Design the output end of the sealed actuator that tilts the camera. It works at 500 m, with 5 MPa outside and dry air inside. Zero is the face of the motor mount's flange, 50 across; plus is toward the output.

In front of that face the mount is 43.4 across to 8.5, with three M4 radial threads at 6, then 41.9 to 18, with a 2 mm O-ring at 13 to 15.7. Two 10 x 26 x 8 bearings stand from 18 to 34. The shaft has a 14 mm collar to 36 and is 12 mm beyond. It needs a 12 x 22 x 7 pressure seal. A clutch turns from 45.5 on. A 22 mm wide clamp, bored 50, grips the head between 11 and 33. The head must not press on the bearings' outer rings. Twenty a year.

All the fits share one axis, so the head is turned from 6061 and anodised. It is 50 across for the clamp, tapers to 36 and ends at 45, half a millimetre short of the clutch.

The O-ring seals in a 42 bore, where the 4 mm wall carries 5 x 50 / 8 = 31 MPa. The mouth is opened to 43.5 past the three screw holes, so the ring slides by without being cut.

The sea pushes the head on with about 6.4 kN. It must seat on the flange alone, so its inner floor stands 0.3 clear of the mount and the bearing shoulder leaves 0.15 of end room.

The sea also presses the seal inward with 267 mm2 x 5 = 1.3 kN. A land 1.5 thick, bored 12.2, backs it close to the shaft, with a gap of 0.1 that the rubber cannot creep into. Even with the whole load on it, shear is 18 MPa.

The part in CadQuery (millimetres):

```python
"""Tilt head. z runs toward the output; the brief's zero, the face of the mount's flange, is at z = 38."""

import math

import cadquery as cq

CLEAR = {3: 3.4, 4: 4.5, 5: 5.5, 6: 6.6, 8: 9.0}
BEARING_D = 26
BEARING_W = 8
MOUTH_RELIEF = 1.5  # a sealing bore is so much wider at its screw holes, which the O-rings pass untouched
RELIEF_D = 16
SEAL_W = 7
ACT_D = 50
ACT_BORE = 42
ACT_FLANGE_Z = 34
ACT_FLANGE_T = 4
ACT_MOUNT_L = 56
ACT_SCREWS = (28, 44)
ACT_PILOT_L = 8.5
ACT_COLLAR_Z = ACT_MOUNT_L + 2 * BEARING_W
ACT_FLOOR_RELIEF, ACT_BEARING_ROOM = 0.3, 0.15  # the head seats on the mount's flange alone, clear of its nose and of the bearings' outer rings
TILT_HEAD_L = 83
TILT_SHAFT_D = 12
TILT_SEAL_D = 22
TILT_LAND_BORE = TILT_SHAFT_D + 0.2
TILT_LAND_T = 1.5
C03 = 0.3
C05 = 0.5


def profile(*points):
    """The half section of a turned piece, from (diameter, z) points."""
    half_section = cq.Workplane("XZ").transformed(rotate=(0, 210, 0))  # clear of every cross hole
    return half_section.polyline([(d / 2, z) for d, z in points]).close()


def countersunk(body, d, depth, r, z, angles):
    """The seats of ISO 10642 screws, round the z axis."""
    head = round(2.24 * d + 0.05, 1)
    for a in angles:
        out = (math.cos(math.radians(a)), math.sin(math.radians(a)), 0)
        seat = cq.Plane(origin=((r + 0.5) * out[0], (r + 0.5) * out[1], z), xDir=(0, 0, 1), normal=out)
        body = (
            body.copyWorkplane(cq.Workplane(seat))
            .pushPoints([(0, 0)])
            .cskHole(CLEAR[d], head + 1, 90, depth + 0.5)
        )
    return body


THIRDS = (0, 120, 240)
ACT_MOUTH_D = ACT_BORE + MOUTH_RELIEF

mouth = ACT_FLANGE_Z + ACT_FLANGE_T
step = mouth + ACT_PILOT_L + 0.5
shoulder, floor = ACT_COLLAR_Z + ACT_BEARING_ROOM, ACT_MOUNT_L + ACT_FLOOR_RELIEF
seal = TILT_HEAD_L - SEAL_W
land = seal - TILT_LAND_T

head = profile(
    # The head's bore, from the bearings back to the mouth.
    (RELIEF_D, shoulder),
    (BEARING_D, shoulder),
    (BEARING_D, floor + C05),
    (BEARING_D + 2 * C05, floor),
    (ACT_BORE, floor),
    (ACT_BORE, step + 2),
    (ACT_MOUTH_D, step),
    (ACT_MOUTH_D, mouth + C03),
    (ACT_MOUTH_D + 2 * C03, mouth),
    # The outside
    (ACT_D - 2 * C03, mouth),
    (ACT_D, mouth + C03),
    (ACT_D, ACT_COLLAR_Z),
    (36, TILT_HEAD_L),
    # The seal's seat and the land behind it
    (TILT_SEAL_D + 2 * C05, TILT_HEAD_L),
    (TILT_SEAL_D, TILT_HEAD_L - C05),
    (TILT_SEAL_D, seal),
    (TILT_LAND_BORE, seal),
    (TILT_LAND_BORE, land + C05),
    (TILT_LAND_BORE + 2 * C05, land),
    (RELIEF_D, land),
).revolve(360, (0, 0, 0), (0, 1, 0))
head = countersunk(head, 4, 6, ACT_D / 2, ACT_SCREWS[1], THIRDS)

result = head
```
